- It carries a robot car's wheel and brings the last gear stage's torque to it.
- Datum: the gearbox's outer face, z inward.
- Plain bearings in the housing: z = 0 to 8.9, bore 5.59 widening to 5.78 mm; and z = 17.5 to 18.8, bore 5.59 mm.
- A loose gear idles on it from z = 9 to 14.7.
- Driven by 12 teeth, module 0.5, profile shift +0.4, 11.25 mm away, from z = 14.6 to 17.3. Reduction 8:3.
- The wheel pushes on from z = -9: seat 5.4 mm round, 3.7 mm across flats, 7 mm long.
- A counting disc may go on the other end, which stands out 9 mm, with similar flats.
- Loads: 0.08 N m at stall; 6.5 N radial and 4.4 N sideways at 34 mm radius, in a plane 20.5 mm outside the datum.
- 240 rpm; 4,000 a year.

I mould gear and shaft as one acetal piece, so no joint has to carry the 0.08 N m. It is 36.8 mm long.

The gear has 32 teeth, 2.3 mm thick, from z = 14.9. A +0.15 shift suits the 11.25 mm centres. A 7.4 mm collar through it takes end thrust against the cover and the idling gear.

The mould parts at the gear, so the shaft must taper toward both ends. Only the 7 mm wheel seat is parallel, since its fit matters most. The long journal swells with the bearing's bore and keeps 0.15 mm of play. Core pins from both ends make a 2 mm hole, which evens out the wall.

Bending stress is worst at the hub's mouth, z = -1: 6.5 x 19.5 + 4.4 x 34 = 276 N mm. Across the flats the section is 10 mm³, so it sees 28 MPa, under half of acetal's strength.

The model, in FreeCAD:

```python
"""Output shaft. The last gear and the double-ended shaft in one; its origin lies where the axis leaves the case."""

import math
import FreeCAD as App
import Part
from FreeCAD import Vector

BOX_T = 18.8
BOX_WALL = 1.3
BORE_DRAFT = 0.6
END_PLAY = 0.1
COVER_PLAY = 0.2
LEAD_IN = 0.3
SHAFT_D, SHAFT_FLATS, SHAFT_OUT, SHAFT_FLAT_L = 5.4, 3.7, 9, 8  # TT wheel seat
SEAT_L, SHAFT_CORE_D, SHAFT_COLLAR_D = 7, 2, 7.4  # only the wheel's seat is free of draft
MODULE, PRESSURE_ANGLE, TOOTH_THINNING, ROOT_R = 0.5, 20, 0.05, 0.1
OUTPUT_WHEEL = (32, 0.15, 1)
OUTPUT_Z = 14.9
OUTPUT_T = 2.3
BORE_LEAN = math.tan(math.radians(BORE_DRAFT))


def polar(radius, angle):
    return Vector(radius * math.cos(math.radians(angle)), radius * math.sin(math.radians(angle)), 0)


def journal_d(z):
    """The output shaft swells from the wheel's seat to its gear by the mould's draft; its bearings follow it."""
    return SHAFT_D + 2 * BORE_LEAN * (z + SHAFT_OUT - SEAT_L)


def spur(gear):
    """The outline of an involute gear, with a tooth on +x."""
    teeth, shift, addendum = gear
    pitch_r, pressure = MODULE * teeth / 2, math.radians(PRESSURE_ANGLE)
    base_r, root_r, tip_r = pitch_r * math.cos(pressure), pitch_r + MODULE * (shift - 1.25), pitch_r + MODULE * (shift + addendum)
    thickness = MODULE * (math.pi / 2 + 2 * shift * math.tan(pressure)) - TOOTH_THINNING
    start_r = root_r - 0.05
    mid_r = (start_r + tip_r) / 2

    def flank(radius):
        roll = math.acos(min(base_r / radius, 1))
        half = thickness / (2 * pitch_r) + math.tan(pressure) - pressure - math.tan(roll) + roll
        return polar(radius, math.degrees(half))

    # The root fillet touches the root circle and the flank's arc from outside
    circle = Part.Arc(flank(start_r), flank(mid_r), flank(tip_r)).toShape().Curve
    centre = circle.Center
    root_reach, flank_reach = root_r + ROOT_R, circle.Radius + ROOT_R
    turn = math.acos((root_reach**2 + centre.Length**2 - flank_reach**2) / (2 * root_reach * centre.Length))
    fillet_centre = polar(root_reach, math.degrees(math.atan2(centre.y, centre.x) + turn))
    to_root = fillet_centre * (-1 / root_reach)
    to_flank = (centre - fillet_centre) * (1 / flank_reach)
    to_corner = (to_root + to_flank).normalize()

    upper = [fillet_centre + to_root * ROOT_R, fillet_centre + to_corner * ROOT_R, fillet_centre + to_flank * ROOT_R,
             flank(mid_r), flank(tip_r)]
    lower = [Vector(p.x, -p.y, 0) for p in upper]
    root_angle = math.degrees(math.atan2(upper[0].y, upper[0].x))
    tooth = [
        Part.Arc(lower[0], lower[1], lower[2]).toShape(),
        Part.Arc(lower[2], lower[3], lower[4]).toShape(),
        Part.LineSegment(lower[4], upper[4]).toShape(),
        Part.Arc(upper[4], upper[3], upper[2]).toShape(),
        Part.Arc(upper[2], upper[1], upper[0]).toShape(),
        Part.Arc(upper[0], polar(root_r, 180 / teeth), polar(root_r, 360 / teeth - root_angle)).toShape(),
    ]
    edges = [e.rotated(Vector(0, 0, 0), Vector(0, 0, 1), i * 360 / teeth) for i in range(teeth) for e in tooth]
    return Part.Face(Part.Wire(edges))


def two_flats(diameter, flats, z):
    r, x = diameter / 2, flats / 2
    y = math.sqrt(r**2 - x**2)
    return Part.Wire([
        Part.Arc(Vector(x, y, z), Vector(0, r, z), Vector(-x, y, z)).toShape(),
        Part.LineSegment(Vector(-x, y, z), Vector(-x, -y, z)).toShape(),
        Part.Arc(Vector(-x, -y, z), Vector(0, -r, z), Vector(x, -y, z)).toShape(),
        Part.LineSegment(Vector(x, -y, z), Vector(x, y, z)).toShape(),
    ])


def chamfer_end(shape, z):
    return shape.makeChamfer(LEAD_IN, [e for e in shape.Edges if abs(e.CenterOfMass.z - z) < 0.001])


def turned(points):
    """A solid of revolution about Z from (radius, z) points."""
    outline = Part.makePolygon([Vector(r, 0, z) for r, z in points + points[:1]])
    return Part.Face(outline).revolve(Vector(0, 0, 0), Vector(0, 0, 1), 360)


low, high = -SHAFT_OUT, BOX_T + SHAFT_OUT
collar_low, collar_high = OUTPUT_Z - END_PLAY, BOX_T - BOX_WALL - COVER_PLAY
root_d, core_r = journal_d(low + SHAFT_FLAT_L), SHAFT_CORE_D / 2

seat = Part.Face(two_flats(SHAFT_D, SHAFT_FLATS, low)).extrude(Vector(0, 0, SEAT_L))
lofts = []
for root, tip in ((low + SHAFT_FLAT_L, low + SEAT_L), (high - SHAFT_FLAT_L, high)):
    sections = []
    for z in (root, tip):
        swell = root_d - SHAFT_D - 2 * BORE_LEAN * abs(z - root)
        sections.append(two_flats(SHAFT_D + swell, SHAFT_FLATS + swell, z))
    lofts.append(Part.makeLoft(sections, True, True))
seat = chamfer_end(seat, low)
lofts[1] = chamfer_end(lofts[1], high)

# Journals and thrust collar
journals = turned([
    (0, low + SHAFT_FLAT_L), (root_d / 2, low + SHAFT_FLAT_L), (journal_d(collar_low) / 2, collar_low),
    (SHAFT_COLLAR_D / 2, collar_low), (SHAFT_COLLAR_D / 2, collar_high),
    (root_d / 2 + BORE_LEAN * (high - SHAFT_FLAT_L - collar_high), collar_high),
    (root_d / 2, high - SHAFT_FLAT_L), (0, high - SHAFT_FLAT_L),
])
wheel = spur(OUTPUT_WHEEL).translated(Vector(0, 0, OUTPUT_Z)).extrude(Vector(0, 0, OUTPUT_T))
shaft = journals.multiFuse([seat] + lofts + [wheel]).removeSplitter()

# Two core pins meet in the middle
core = turned([(0, low), (core_r, low), (core_r - BORE_LEAN * (high - low) / 2, BOX_T / 2), (core_r, high), (0, high)])

result = shaft.cut(core)
Part.show(result)
```
